Purpose: carry a flower vase above the computer of a walking robot, and keep most drips off it.

Datum: the plane of the supports' top faces, z 0; x forward and y left from the robot's centre.
- Supports with M3 threads at (7.5, ±24.2) and (-101.5, ±38). The front one is 57.4 mm wide.
- On top, a trim plate with M3 holes at (-100.5, ±24) and (-0.5, ±24), and the vase's foot with M3 threads at (-40, ±6.5) and (-22, ±6.5).
- Below, a cooler's top at z -3.8 draws air through that gap. Its 34 mm fan is centred at (-62, 15).
- An elbow may push the vase with 10 N, 196 mm above this part, from any side.
- A USB hub, 80 x 22 mm, hangs underneath on tape.
- Quantity 12 a year.

The gap for the fan is only 3.8 mm, so ribs over the cooler are out. Folded sides would pass the cooler, which ends 7.5 mm inside the plate's left edge, but they need a brake and a notch for the hub's plug. I would rather have a flat sheet that is stiff enough by itself.

A push from behind puts 1.96 N m into the sheet at the vase's foot, x -31. With supports 109 mm apart, the larger share is 1.96 x 70.5 / 109 = 1.27 N m. Across 85 mm of 1.52 mm aluminium, less two screw holes, that is about 42 MPa on average. It is higher close to the vase's screws, but 5052 has room for that, and I leave the trim plate's help out of the sum.

A push from the side twists the sheet instead. The front support takes 1.27 N m of it, and the plate is 68 mm wide there: 3 x 1270 / (68 x 1.52²) = 24 MPa of shear, which counts like 42 MPa of tension and is no worse.

As for stiffness, a push from the front lowers the sheet at x -31 by 1960 x 70.5 x 38.5 x 32 / (3 x 109 x 70000 x 24.9) = 0.3 mm, and the tilt adds 0.1 mm at the rear vase screws. Their heads and washers hang 2.9 mm down, so 0.5 mm is left above the cooler.

The plate is 120 mm long. It narrows at the front to meet the 57.4 mm support, and has an ear on each side at mid-length. All twelve holes are 3.4 mm, so nothing is threaded here. They are the only ways through for water, and screws with sealing washers close those under the vase. It is laser-cut, with no bends.

The model, in CadQuery:

```python
"""Deck. Screws with sealing washers close the eight holes under vase and trim plate; the four at the supports have plain screws. The vase's glass tube is filled to half its height away from the robot, and the computer's boards are varnished against drips from the edge."""

import cadquery as cq

T = 1.52
CLEAR = {2: 2.2, 2.5: 2.8, 3: 3.4}
DECK = [(-107, 42.5, 2), (-66, 42.5), (-61, 49), (-37, 49), (-32, 42.5), (-2, 42.5, 2), (13, 29, 2)]
DECK_FRONT_SCREWS, DECK_REAR_SCREWS = [(7.5, 24.2), (7.5, -24.2)], [(-101.5, 38), (-101.5, -38)]
PLATE_X, PLATE_SCREWS = -50.5, [(x, y) for x in (-50, 50) for y in (-24, 24)]
VASE_SCREWS = [(x, y) for x in (-40, -22) for y in (-6.5, 6.5)]


def plate(corners, thickness, r=0):
    """A plate with a closed outline. A corner is (x, y), rounded by r, or (x, y, radius)."""
    body = cq.Workplane("XY").polyline([c[:2] for c in corners]).close().extrude(thickness)
    for x, y, radius in ((*c, r)[:3] for c in corners):
        if radius:
            body = body.edges(cq.selectors.NearestToPointSelector((x, y, thickness / 2))).fillet(radius)
    return body


def about_x(half):
    return [*half, *[(x, -y, *r) for x, y, *r in reversed(half)]]


deck = (
    plate(about_x(DECK), T, 1)
    .faces(">Z")
    .workplane(origin=(0, 0, T))
    .pushPoints(DECK_FRONT_SCREWS + DECK_REAR_SCREWS + VASE_SCREWS + [(PLATE_X + x, y) for x, y in PLATE_SCREWS])
    .hole(CLEAR[3])
)

result = deck
```
